Design the driven side of a robot's forked upper arm. Datum: shoulder axis; y outward from the fork's middle plane; z to the elbow axis, parallel and 270 mm away.

- Shoulder reducer: output 64 across, face at y = 67, eight M5 on a 48 circle, 4 mm dowel, 113 N m peak. The turret ends at y = 63.
- Elbow reducer: body 63, rim 79 seated at y = 58, six M4 on 71. The elbow housing ends at y = 49; a groove in it, 13 wide, 9.5 deep, at radius 43, has buffers that must stop the elbow's travel. The forearm turns 70° down and 110° up from +x (forward); while it points along +x, the buffers' middles lie 20.5° above the level of the elbow axis, one in front and one behind.
- Elbow motor: 60 square, 1:1 belt with 165 centres, on a 92 by 62 plate at y = 62, M4 at x = ±40.5, z ±12 from the shaft. It slides 2 mm each way along z.
- The fork's other side meets yours at y = −49: M5 at x = ±39.5, z = 87 and 123.
- A cover closes the outside at y = 78.

This is a hollow shape with a few accurate seats, so I cast it in A356 in sand, with one core, and mill it from both sides.

The cheek is an open dish with 5 mm walls, 64 mm in radius at the shoulder and 54 at the elbow. Its inner face steps from y = 65 to 51, which clears turret and elbow housing by 2 mm.

The shoulder seat is 64.04 mm wide and 2 deep, with 7 mm under the screw heads. Friction alone holds 8 × 7 kN × 0.15 × 24 mm = 200 N m, against 113.

The motor lies at z = 270 − 165 = 105. I put it in a cross tube that also bridges the fork. Inside, the tube is 66 by 67 mm, room for the motor and its slide. Its side walls are 13 mm thick and take the M5 threads for the other half.

A cast lug, 8 mm high, reaches 6 mm into the elbow's groove as the stop.

The part in CadQuery (millimetres):

```python
"""Upper arm."""

import math
import cadquery as cq

PITCH = {4: 0.7, 5: 0.8}
CORE = {4: 3.3, 5: 4.2}
CLEAR = {5: 5.5}
DRILL_POINT = 118
TAP_RUN_OUT = 2.5  # pitches of core hole under a thread
REAM_STOCK, REAM_RUN_OUT = 0.15, 0.6
LEAD_IN = 0.5
STOCK = 2.5  # on cast faces that are milled


def at(way, level, spots=((0, 0),)):
    """Planes that look along way ("+X" to "-Z") at that level, through spots given in the two other coordinates."""
    k, sign = "XYZ".index(way[1]), int(way[0] + "1")
    normal = tuple(sign * (i == k) for i in range(3))
    return [cq.Plane((*s[:k], level, *s[k:]), xDir=(0, 1, 0) if k == 0 else (1, 0, 0), normal=normal) for s in spots]


def grid(us, vs):
    return [(u, v) for u in us for v in vs]


def both(size, middle=0):
    return (middle - size, middle + size)


def polar(r, angle):
    return (r * math.cos(math.radians(angle)), r * math.sin(math.radians(angle)))


def circle(n, pcd, start=0):
    return [polar(pcd / 2, start + 360 * k / n) for k in range(n)]


def spin(profile, planes):
    """Revolves a profile of (radius, height) about the z of each plane."""
    solid = cq.Workplane("XZ").polyline(profile).close().revolve(360, (0, 0), (0, 1)).val()
    return cq.Workplane("XY").newObject([solid.moved(cq.Location(p)) for p in planes])


def boss(planes, d, height, draft=3):
    """A drafted boss whose top, d across, lies on the plane."""
    foot = d / 2 + height * math.tan(math.radians(draft))
    return spin([(0, 0), (d / 2, 0), (foot, -height), (0, -height)], planes)


def drilled(size, deep):
    return [(size / 2, -deep), (0, -deep - size / 2 / math.tan(math.radians(DRILL_POINT / 2)))]


def hole(planes, d, depth):
    return spin([(0, 0), (d / 2, 0), *drilled(d, depth)], planes)


def tapped(planes, m, reach):
    """Threads for a screw that goes in so far, or through a wall of that thickness."""
    depth = math.ceil(2 * (reach + 2 * PITCH[m])) / 2
    core = drilled(CORE[m], depth + TAP_RUN_OUT * PITCH[m])
    return spin([(0, 0), (m / 2, 0), (m / 2, -depth), (CORE[m] / 2, -depth), *core], planes)


def reamed(planes, d, depth):
    end = depth + REAM_RUN_OUT
    return spin([(0, 0), (d / 2, 0), (d / 2, -end), *drilled(d - REAM_STOCK, end)], planes)


def seat(planes, d, depth):
    return spin([(0, 0), (d / 2 + LEAD_IN, 0), (d / 2, -LEAD_IN), (d / 2, -depth), (0, -depth)], planes)


def zero_mark(way, level, spot):
    """A dimple; the two on either side of a joint line up when its axis is at zero"""
    return hole(at(way, level + 0.5, [spot]), 2, 1.5)


def rounded(length, width, radius):
    return cq.Sketch().rect(length, width).vertices().fillet(radius)


def drafted(section, plane, length, angle):
    """A rounded rectangle on the plane, widening over length behind it."""
    grow = length * math.tan(math.radians(angle))
    wide = rounded(section[0] + 2 * grow, section[1] + 2 * grow, section[2] + grow)
    return cq.Workplane(plane).placeSketch(rounded(*section), wide.moved(cq.Location((0, 0, -length)))).loft()


GEAR_20 = dict(out=64, out_pcd=48, out_n=8, pin=4, pin_angle=22.5)
GEAR_17 = dict(brim=79, brim_t=8, pcd=71, n=6, body=63)
SLIP = 0.04
BELT_3_CENTRES = 165

UPPER_ARM_L = 270
RECESS = 2  # depth of the pilot that centres a link on a reducer's output

CHEEK_IN = (65, 51)  # inner faces of the upper arm at shoulder and elbow
CHEEK_R, WAIST_R, CHEEK_SEAM, CHEEK_WALL = (64, 54), 1000, 78, 5
CHEEK_FLOOR, CHEEK_STEP = (73, 57), (60, 70)
COVER_SCREWS = [*grid(both(48), [-28]), *grid(both(45), [165]), (0, UPPER_ARM_L + 47.5)]
TUBE_Z, TUBE, TUBE_ROOM, TUBE_END = UPPER_ARM_L - BELT_3_CENTRES, (92, 76, 14), (66, 67, 10), -49
TUBE_DRAFT = 1.1
TUBE_SCREWS = grid(both(39.5), both(18, TUBE_Z))
MOTOR_3_Y, MOTOR_PLATE_3, PLATE_3_HOLES = 62, (92, 62), grid(both(40.5), both(12, TUBE_Z))
HUB_2 = 7
HUB_2_Y = CHEEK_IN[0] + RECESS + HUB_2
BRIM_3_Y = 66 - GEAR_17["brim_t"]
STOP_3_R = 43
STOP_3_ANGLE = 70
LUG_3 = (9, 15, 8)
BELT_SLIDE = 2  # each way, in the motor plates' slots


def cheek_outline(y, inset):
    """Two round ends, at shoulder and elbow, joined by a waist."""
    a, b = CHEEK_R[0] - inset, CHEEK_R[1] - inset
    far, near = CHEEK_R[0] + WAIST_R, CHEEK_R[1] + WAIST_R
    v = (far**2 - near**2 + UPPER_ARM_L**2) / (2 * UPPER_ARM_L)
    u = math.sqrt(far**2 - v**2)
    low = (u * a / far, v * a / far)
    high = (u * b / near, UPPER_ARM_L + (v - UPPER_ARM_L) * b / near)
    waist = u - WAIST_R - inset
    return (
        cq.Workplane(cq.Plane((0, y, 0), xDir=(-1, 0, 0), normal=(0, 1, 0)))
        .moveTo(-low[0], low[1])
        .threePointArc((0, -a), low)
        .threePointArc((waist, v), high)
        .threePointArc((0, UPPER_ARM_L + b), (-high[0], high[1]))
        .threePointArc((-waist, v), (-low[0], low[1]))
        .close()
        .val()
    )


def step_below(levels, shift):
    """All that lies inboard of a face which steps in between shoulder and elbow."""
    ends = (-CHEEK_R[0] - 5, UPPER_ARM_L + CHEEK_R[1] + 5)
    half = CHEEK_R[0] + 5
    return (
        cq.Workplane("YZ", origin=(-half, 0, 0))
        .polyline([(levels[0], ends[0]), (levels[0], CHEEK_STEP[0] + shift), (levels[1], CHEEK_STEP[1] + shift),
                   (levels[1], ends[1]), (0, ends[1]), (0, ends[0])])
        .close()
        .extrude(2 * half)
        .edges(cq.selectors.BoxSelector((-1, 1, 1), (1, 99, 99)))
        .fillet(5)
    )


# Outside of the casting: cheek, cross tube and stop lug
top = CHEEK_SEAM + STOCK
cheek = cq.Workplane(obj=cq.Solid.makeLoft([cheek_outline(top, 0), cheek_outline(CHEEK_IN[1] - 1, 0.8)]))
cheek = cheek.cut(step_below(CHEEK_IN, 0))

TUBE_MOUTH = at("-Y", TUBE_END - STOCK, [(0, TUBE_Z)])[0]
cross_tube = drafted(TUBE, TUBE_MOUTH, MOTOR_3_Y + 2 - TUBE_END + STOCK, TUBE_DRAFT)

(across, along, high), (x, z) = LUG_3, polar(STOP_3_R, -STOP_3_ANGLE)
lug_plane = cq.Plane((x, CHEEK_IN[1] - high, UPPER_ARM_L + z), xDir=(x, 0, z), normal=(0, -1, 0))
lug = drafted((across, along, 3), lug_plane, high + 1, 3)

outer = cheek.union(cross_tube).union(lug)

# Cores: the hollow of the cheek, around its bosses and the tube, and the room in the tube
hollow = cq.Workplane(
    obj=cq.Solid.makeLoft([cheek_outline(top + 1, CHEEK_WALL), cheek_outline(CHEEK_FLOOR[1] - 1, CHEEK_WALL + 0.9)])
)
hollow = (
    hollow.cut(step_below(CHEEK_FLOOR, 4))
    .cut(boss(at("+Y", top + 2, COVER_SCREWS), 10, 30))
    .cut(cross_tube)
    .cut(boss(at("+Y", HUB_2_Y + 2), GEAR_20["out"], 4))
    .cut(boss(at("+Y", BRIM_3_Y + 2, [(0, UPPER_ARM_L)]), GEAR_17["brim"], 4))
)
room_mouth = at("-Y", TUBE_END - STOCK - 1, [(0, TUBE_Z)])[0]
tube_room = drafted(TUBE_ROOM, room_mouth, CHEEK_SEAM - TUBE_END, TUBE_DRAFT)

casting = outer.cut(hollow).cut(tube_room)

# Milled faces at the cover seam and the end of the tube
casting = casting.intersect(
    cq.Workplane("XY", origin=(0, TUBE_END, UPPER_ARM_L / 2))
    .box(200, CHEEK_SEAM - TUBE_END, 500, centered=(True, False, True))
)

# Shoulder: seat, screws and dowel of the reducer's output
output_holes = circle(GEAR_20["out_n"], GEAR_20["out_pcd"])
output_pin = [polar(GEAR_20["out_pcd"] / 2, -GEAR_20["pin_angle"])]
casting = (
    casting.cut(cq.Workplane("XZ", origin=(0, HUB_2_Y, 0)).circle(GEAR_20["out"] / 2 + 1).extrude(-3))
    .cut(hole(at("+Y", HUB_2_Y, output_holes), CLEAR[5], HUB_2 + RECESS + 0.5))
    .cut(seat(at("-Y", CHEEK_IN[0]), GEAR_20["out"] + SLIP, RECESS))
    .cut(reamed(at("-Y", CHEEK_IN[0] + RECESS, output_pin), GEAR_20["pin"], HUB_2 + 1))
    .cut(zero_mark("+X", CHEEK_R[0] - 0.5, (CHEEK_IN[0] + 4, 0)))
    .cut(zero_mark("+X", CHEEK_R[1] - 0.5, (CHEEK_IN[1] + 4, UPPER_ARM_L)))
)

# Elbow: seat and threads for the reducer's brim
brim_holes = [(x, UPPER_ARM_L + z) for x, z in circle(GEAR_17["n"], GEAR_17["pcd"], 180 / GEAR_17["n"])]
casting = (
    casting.cut(cq.Workplane("XZ", origin=(0, BRIM_3_Y, UPPER_ARM_L)).circle(GEAR_17["brim"] / 2 + 1).extrude(-3))
    .cut(seat(at("+Y", BRIM_3_Y, [(0, UPPER_ARM_L)]), GEAR_17["body"], 8))
    .cut(tapped(at("+Y", BRIM_3_Y, brim_holes), 4, 7))
)

# Motor plate, cover and tube end
casting = (
    casting.cut(
        cq.Workplane("XZ", origin=(0, MOTOR_3_Y, TUBE_Z))
        .placeSketch(rounded(MOTOR_PLATE_3[0] + 1, MOTOR_PLATE_3[1] + 2 * BELT_SLIDE + 1, 6))
        .extrude(-(CHEEK_SEAM - MOTOR_3_Y))
    )
    .cut(tapped(at("+Y", MOTOR_3_Y, PLATE_3_HOLES), 4, 8))
    .cut(tapped(at("+Y", CHEEK_SEAM, COVER_SCREWS), 4, 6.5))
    .cut(tapped(at("-Y", TUBE_END, TUBE_SCREWS), 5, 12))
)

result = casting
```
